Four leads, each 1.3 mm across, leave a stepper motor through a notch in its metal rear cover. They need protection from the edge, and a tug on them must not reach the solder joints inside. The notch is 6.5 mm deep from the stack's face, which closes its open side. It is 6.6 mm wide at the floor and 6.8 mm at the stack, with 0.8 mm corner radii, through a wall 1.4 to 1.6 mm thick.

Inside the wall there is room 9 mm wide, starting 0.8 mm from the stack and ending at the coil's wire, 3 mm in from the cover's outer side; outside, up to 1 mm may stand proud. The part goes onto the leads first and then drops into the notch with them. Fine dust should stay out, and the leads may reach 105 °C. Quantity: 100,000 a year.

A soft part can seal the notch and grip the leads at once, so I mould it in nitrile rubber. Ordinary nitrile hardens in lasting heat above about 100 °C, so with leads at 105 °C I choose a heat-resistant grade, good for 120 °C.

The neck is 7.4 mm wide and 6.9 mm deep, larger than the notch, so closing the motor squeezes it against the walls, the floor and the stack. It is 1.6 mm long, for the thickest part of the wall. Outside, a flange 8 mm wide and 0.6 mm high covers the edge, with sloping sides. Inside, a collar of the same width hooks behind the wall by 0.6 mm or more a side, so a pull on the leads can't draw the grommet out. The collar is low enough to strip out of the mould without a split core.

The leads share one arched slot, 0.9 mm wide. Each 1.3 mm lead is gripped by 0.4 mm. Along the arch they sit 24° apart on a 3.2 mm radius, which is 1.34 mm, just enough for them to lie side by side.

Round leads don't fill a shared slot: between neighbours six corners stay open, up to about 0.4 mm across, and the rubber alone would let fine dust through them. So once the motor is closed, these gaps are filled from outside with a flowable silicone sealant, standing at most 0.4 mm over the 0.6 mm flange to stay within the 1 mm allowed. It is an alkoxy-curing one, which doesn't attack the copper inside, and the motor lies with its leads upward until the sealant has skinned over.

CAD program (FreeCAD, mm):

```python
"""Grommet, of heat-resistant nitrile rubber. z = 0 lies on the cap's side, y = 0 against the stack."""

import math

import FreeCAD as App
import Part
from FreeCAD import Vector

cap = 8.5
cast_r = 0.8
trough = 6.5
notch_w = 6.6
liner = 0.8
grommet_w = 8
grommet_l = 6.9
grommet_h = 0.6
grommet_slope = 50
grommet_neck = 1.6
grommet_collar = 1.3  # inside the cap
grommet_squeeze = 0.4  # by each wall of the notch
lead_slot_w = 0.9  # an arched slot grips the four leads and takes their pull; sealant fills the corners between them
lead_arch_r, lead_arch_at = 3.2, 2.1  # its centre, from the stack
lead_angle = 24  # from lead to lead, along the arch


def upright_edges(shape):
    return [e for e in shape.Edges if e.BoundBox.ZLength > 0.1]


# the wedge narrows along y, so it is stood up to narrow along z
inset = grommet_h * math.tan(math.radians(grommet_slope))
flange = Part.makeWedge(
    -grommet_w / 2, 0, -grommet_l, -grommet_l + inset, -grommet_w / 2 + inset,
    grommet_w / 2, grommet_h, 0, -inset, grommet_w / 2 - inset,
).rotated(Vector(0, 0, 0), Vector(1, 0, 0), 90)

neck_w = notch_w + 2 * grommet_squeeze
neck_l = trough + grommet_squeeze
neck = Part.makeBox(neck_w, neck_l, grommet_neck, Vector(-neck_w / 2, 0, -grommet_neck))
neck = neck.makeFillet(cast_r, [e for e in upright_edges(neck) if e.CenterOfMass.y > neck_l / 2])

collar = Part.makeBox(grommet_w, trough - liner, grommet_collar,
                      Vector(-grommet_w / 2, liner, -grommet_neck - grommet_collar))
collar = collar.makeFillet(2 * cast_r, upright_edges(collar))

part = flange.multiFuse([neck, collar]).removeSplitter()


def arch_point(r, angle, beyond=0):
    """Point at r and angle from the arch's centre, moved on along the tangent."""
    a = math.radians(angle)
    return Vector(r * math.cos(a) - beyond * math.sin(a),
                  lead_arch_at + r * math.sin(a) + beyond * math.cos(a), -cap)


start, end = 90 - 1.5 * lead_angle, 90 + 1.5 * lead_angle
slot_r = lead_slot_w / 2
inner, outer = lead_arch_r - slot_r, lead_arch_r + slot_r
slot = Part.Wire([
    Part.Arc(arch_point(outer, start), arch_point(outer, 90), arch_point(outer, end)).toShape(),
    Part.Arc(arch_point(outer, end), arch_point(lead_arch_r, end, slot_r), arch_point(inner, end)).toShape(),
    Part.Arc(arch_point(inner, end), arch_point(inner, 90), arch_point(inner, start)).toShape(),
    Part.Arc(arch_point(inner, start), arch_point(lead_arch_r, start, -slot_r), arch_point(outer, start)).toShape(),
])
part = part.cut(Part.Face(slot).extrude(Vector(0, 0, 2 * cap)))

result = part
Part.show(result)
```
